A drone's water tank needs a threaded mouth that stays on it for life. The tank is polyethylene with a 3 mm wall. Its filler stub is 132 mm across, with edges rounded to 10 mm and a 96 mm hole in the middle of its flat top, which is the datum. The cap has an internal thread of 110 × 3 mm and a skirt that reaches 16 mm below the face on which its foam seal lies. That seal is a ring of 100 mm bore, 3 mm thick and squeezed to 2 mm by about 2.3 N m on the cap. A strainer basket 87 mm across hangs in the mouth by a rim 95 mm across. The tank is vented, and holds water with mild detergent. Make 120 a year.

To stay on for life without a gasket, the neck is spin-welded, so it has to be the tank's own material, HDPE. At 120 a year I turn it from thick tube and cut the thread on the same lathe.

A spigot of 95.9 mm centres it in the hole. A flange 112 mm across and 2 mm thick lies on the flat top and gives the weld its area. The neck is 18 mm high: with the seal squeezed to 2 mm, the cap's skirt ends 4 mm above the tank, 2 mm clear of the flange.

The bore is 88 mm, which lets the basket in and leaves a ledge for its rim. Outside that rim the top face is still flat out to 106 mm, so the seal bears on a ring 3 mm wide. A groove 5 mm wide under the thread gives the tool room to run out.

The part in FreeCAD (millimetres):

```python
"""Filler neck."""

import FreeCAD as App
import Part
from FreeCAD import Vector

TANK_WALL = 3
NECK_THREAD = 110
NECK_H = 18
NECK_HOLE = 96
MOUTH_D = 88


def revolved(profile):
    """Revolves a profile of (radius, z) about z."""
    points = [Vector(r, 0, z) for r, z in profile]
    face = Part.Face(Part.makePolygon(points + points[:1]))
    return face.revolve(Vector(0, 0, 0), Vector(0, 0, 1), 360)


NECK_R, RELIEF_W = NECK_THREAD / 2, 5
NECK_PROFILE = [(MOUTH_D / 2, NECK_H), (NECK_R - 2, NECK_H), (NECK_R, NECK_H - 2), (NECK_R, 2 + RELIEF_W), (NECK_R - 2.3, 2 + RELIEF_W), (NECK_R - 2.3, 2), (NECK_R + 1, 2), (NECK_R + 1, 0),
                (NECK_HOLE / 2 - 0.05, 0), (NECK_HOLE / 2 - 0.05, -TANK_WALL), (MOUTH_D / 2, -TANK_WALL)]


def make_filler_neck():
    """Spin-welded onto the tank's filler stub, whose flat top is z = 0"""
    return revolved(NECK_PROFILE)


result = make_filler_neck()
Part.show(result)
```
